- Links the two upper drives of a running robot's shoulder: the first swings the arm fore and aft, the second lifts it sideways.
- Datum: where their axes cross; x out, y back, z up.
- First output: on the x axis, face at x = -92, looking out. Second: on the y axis, face at y = -29, looking forward.
- Both have a 29 mm pilot, 1 mm high, four M3 on 20 mm at 60°, 120°, 240° and 300°, and a 3 mm drive pin at 180° on the same circle. Angles count from +y on the first and from -x on the second. The cable leaves the second towards -x. The yoke seats on the pilots' ends; round them the drives lie 1 mm behind the faces given.
- The cable, 4.9 x 3.7 mm, bends to 10.9 mm. It comes out of the first drive's centre and enters the second's from the front.
- The arm's barrel, 74 mm across and 56 mm long, turns about the y axis.
- A front cover is screwed on from behind at x = -50, z = ±8.
- 28 N m at each drive. 60 a year; left and right are mirror images.

The arm's barrel fills the corner between the two faces, so the yoke has to go round it: an L with a short leg on the first drive and a long one across the barrel's front, 1 mm clear of it. Milled in one from 7075, it has no joint to slip under reversing torque.

Both legs are 34 mm wide, which leaves 2.5 mm of land round each pilot, and 6 mm thick. On the long leg that lets the M3 heads sink flush, so the cover can lie close. The pilot's recess takes 1 mm of the back, which leaves 2 mm under the heads, clamped straight onto the pilot's end.

The cable comes straight through a 10 mm hole in the short leg. It then passes through a slot in the long leg and runs along a 6.9 mm groove in its front to the second drive's hollow shaft. It never crosses the barrel's path.

Everything mirrors about the horizontal plane through both axes. Turned over, the same piece fits the other shoulder, so one set of fixtures serves all 60.

The model, in FreeCAD:

```python
"""Shoulder yoke."""

import math
import FreeCAD as App
import Part
from FreeCAD import Vector

SHOULDER_X = 158
CLEAR = {2: 2.2, 2.5: 2.9, 3: 3.4, 4: 4.5, 5: 5.5}
HEAD = {2: 3.8, 2.5: 4.5, 3: 5.5, 4: 7, 5: 8.5}  # ISO 4762
HUB_PILOT = 1
LEAD_IN = 0.4
SLIP = 0.06

HUB_D = 29
OUT_CIRCLE = 20
OUT_SCREW = 3
OUT_ANGLES = (60, 120, 240, 300)
OUT_FLOOR = 3  # from the link's back, pilot recess included, to the output screws' heads
WAY = (4.9, 3.7, 10.9)  # what the cables take: width, height, bend radius
PIN_ANGLE = 180  # of the drive pin, on the output screws' circle
CABLE_HOLE = OUT_CIRCLE - 2 * OUT_SCREW - 4
GROOVE_W = WAY[0] + 2


def around(d, angles, at=(0, 0), clock=0):
    return [(at[0] + d / 2 * math.cos(math.radians(a + clock)), at[1] + d / 2 * math.sin(math.radians(a + clock))) for a in angles]


def seat(origin, out, plug):
    """The place of a drive or an output flange: z is the way out, y the way of its plug or cable."""
    out, plug = Vector(*out), Vector(*plug)
    return App.Placement(Vector(*origin), App.Rotation(plug.cross(out), plug, out, "ZXY"))


YOKE_WEB = 14
LARGE_LINK = 9
SMALL_LINK = 6
SHOULDER_FACE = 66
ARM_ROLL_FACE = -29
SHOULDER_OUT = seat((SHOULDER_FACE - SHOULDER_X, 0, 0), (1, 0, 0), (0, 1, 0))
ARM_ROLL_OUT = seat((0, ARM_ROLL_FACE, 0), (0, -1, 0), (-1, 0, 0))
COWL_ANCHORS = [(-50, 8), (-50, -8)]


def slot(width, a, b, z0, z1):
    """A slot along y with its end centres at a and b, from z0 to z1."""
    r = width / 2
    wire = Part.Wire([
        Part.LineSegment(Vector(r, a, z0), Vector(r, b, z0)).toShape(),
        Part.Arc(Vector(r, b, z0), Vector(0, b + r, z0), Vector(-r, b, z0)).toShape(),
        Part.LineSegment(Vector(-r, b, z0), Vector(-r, a, z0)).toShape(),
        Part.Arc(Vector(-r, a, z0), Vector(0, a - r, z0), Vector(r, a, z0)).toShape(),
    ])
    return Part.Face(wire).extrude(Vector(0, 0, z1 - z0))


def holes(d, spots, z0, z1):
    return [Part.makeCylinder(d / 2, z1 - z0, Vector(x, y, z0)) for x, y in spots]


def turned(profile):
    """Revolves a profile of (diameter, height) about z."""
    points = [Vector(d / 2, 0, z) for d, z in profile]
    face = Part.Face(Part.makePolygon(points + points[:1]))
    return face.revolve(Vector(0, 0, 0), Vector(0, 0, 1), 360)


def on_circle(d, angles):
    """Spots on a drive's bolt circle, counted from its plug."""
    return around(d, angles, clock=90)


def output_cutter(groove=0, sunk=True, deep=YOKE_WEB):
    """Pilot, screw holes, pin hole and cable way of a link on a drive's output."""
    spots, bore, top = on_circle(OUT_CIRCLE, OUT_ANGLES), HUB_D + SLIP, deep if sunk else LARGE_LINK
    pilot = turned([(0, 0), (bore + 2 * LEAD_IN, 0), (bore, LEAD_IN), (bore, HUB_PILOT), (CABLE_HOLE, HUB_PILOT), (CABLE_HOLE, top), (0, top)])
    tools = holes(CLEAR[OUT_SCREW], spots, 0, top)
    tools += holes(OUT_SCREW + 0.05, on_circle(OUT_CIRCLE, [PIN_ANGLE]), 0, top)
    if sunk:
        tools += holes(HEAD[OUT_SCREW] + 0.7, spots, OUT_FLOOR, top)
    if groove:
        tools.append(slot(GROOVE_W, 0, groove, OUT_FLOOR - 1.2, top))
        tools.append(slot(GROOVE_W, 0, 9, 0, top))
    return pilot.multiFuse(tools).removeSplitter()


def cut(part, cutter, place):
    return part.cut(cutter.transformed(place.toMatrix()))


face, front = SHOULDER_FACE - SHOULDER_X, ARM_ROLL_FACE - SMALL_LINK

part = Part.makeBox(SMALL_LINK, -front, 34, Vector(face, front, -17)).multiFuse([
    Part.makeCylinder(17, SMALL_LINK, Vector(face, 0, 0), Vector(1, 0, 0)),
    Part.makeBox(-face, SMALL_LINK, 34, Vector(face, front, -17)),
    Part.makeCylinder(17, SMALL_LINK, Vector(0, front, 0), Vector(0, 1, 0)),
]).removeSplitter()

part = cut(part, output_cutter(sunk=False), SHOULDER_OUT)
part = cut(part, output_cutter(30), ARM_ROLL_OUT)
part = cut(part, slot(GROOVE_W, 28, 54, 0, SMALL_LINK), ARM_ROLL_OUT)
for x, z in COWL_ANCHORS:
    part = part.cut(Part.makeCylinder(CLEAR[3] / 2, SMALL_LINK, Vector(x, front, z), Vector(0, 1, 0)))

result = part.removeSplitter()
Part.show(result)
```
